Wet litter sticks to a conveyor belt and has to be wiped off over a bin. The belt, of hinged links 40 long, is 954 wide and passes overhead at 0.25 m/s, just where it leaves its ten-toothed sprockets; it can also reverse. Every 80 mm it carries a strip 10 high, and every third one is 40 high. Below the belt's face, the scraper is clamped upright against a beam whose top edge is at 50, by a 25 high bar with five M5 screws at 70, on the centre line and at 200 and 400 to each side. It must let the strips pass, press on the belt between them, and stand sun and river water. The yearly need is 60.

Something that yields to a 40 mm flight and still touches the flat belt has to be soft and long. I cut it from 3 mm EPDM, which stands sun and water, to the belt's full 954 mm. From the screw line it reaches up 73.8 mm, about 4 mm more than the distance to the belt at its lowest. An overlap of 1 mm would be too short: the links go round the sprockets as a ten-sided figure, which lifts a taut belt by up to 64.7 × (1 − cos 18°) = 3.2 mm, and the fingers would then miss it by 2.2 mm. With 4 mm they still overlap the belt by 0.8 mm at its highest, and press lightly. Seventeen slits, 2 mm wide and 53 deep, divide the edge into 18 fingers about 51 mm wide. A stuck bag then lifts one or two fingers, and the others keep wiping. The slits end just above the beam's top edge, so the whole free length can bend. Below the screws 12.5 mm remain, as far as the clamp bar reaches. Laser cutting does outline, holes and slits in one go, and 60 a year don't call for a die.

The model, in build123d:

```python
"""Scraper, lying flat: x points up from the screw line, y runs across the belt.

HEAD_Z and SCRAPER_Z are the heights of the sprockets' axis and of the screws above the boat's keels.
"""

import math
from build123d import *

RUBBER = 3
HEAD_Z = 873
BELT_WIDTH = 954
BELT_THICK = 13
BELT_PITCH = 40
BELT_TEETH = 10
BELT_R = BELT_PITCH / (2 * math.sin(math.pi / BELT_TEETH))
BELT_OUT = BELT_R + BELT_THICK / 2
SCRAPER_Z = 732
SCRAPER_LAP = 25
SCRAPER_SLITS = (17, 53, 53)
SCRAPER_REACH = HEAD_Z - BELT_OUT - SCRAPER_Z + 4  # 4 past the belt's face at its lowest, since its links lift it by up to 3.2; the fingers bend under each flight
SCRAPER_YS = (-400, -200, 0, 200, 400)

count, pitch, depth = SCRAPER_SLITS
with BuildPart() as piece:
    with BuildSketch():
        with Locations((-SCRAPER_LAP / 2, 0)):
            Rectangle(SCRAPER_REACH + SCRAPER_LAP / 2, BELT_WIDTH, align=(Align.MIN, Align.CENTER))
        with Locations((SCRAPER_REACH, 0)), GridLocations(0, pitch, 1, count):
            SlotOverall(2 * depth, 2, mode=Mode.SUBTRACT)
        with Locations([(0, y) for y in SCRAPER_YS]):
            Circle(2.75, mode=Mode.SUBTRACT)
    extrude(amount=RUBBER)

result = piece.part
```
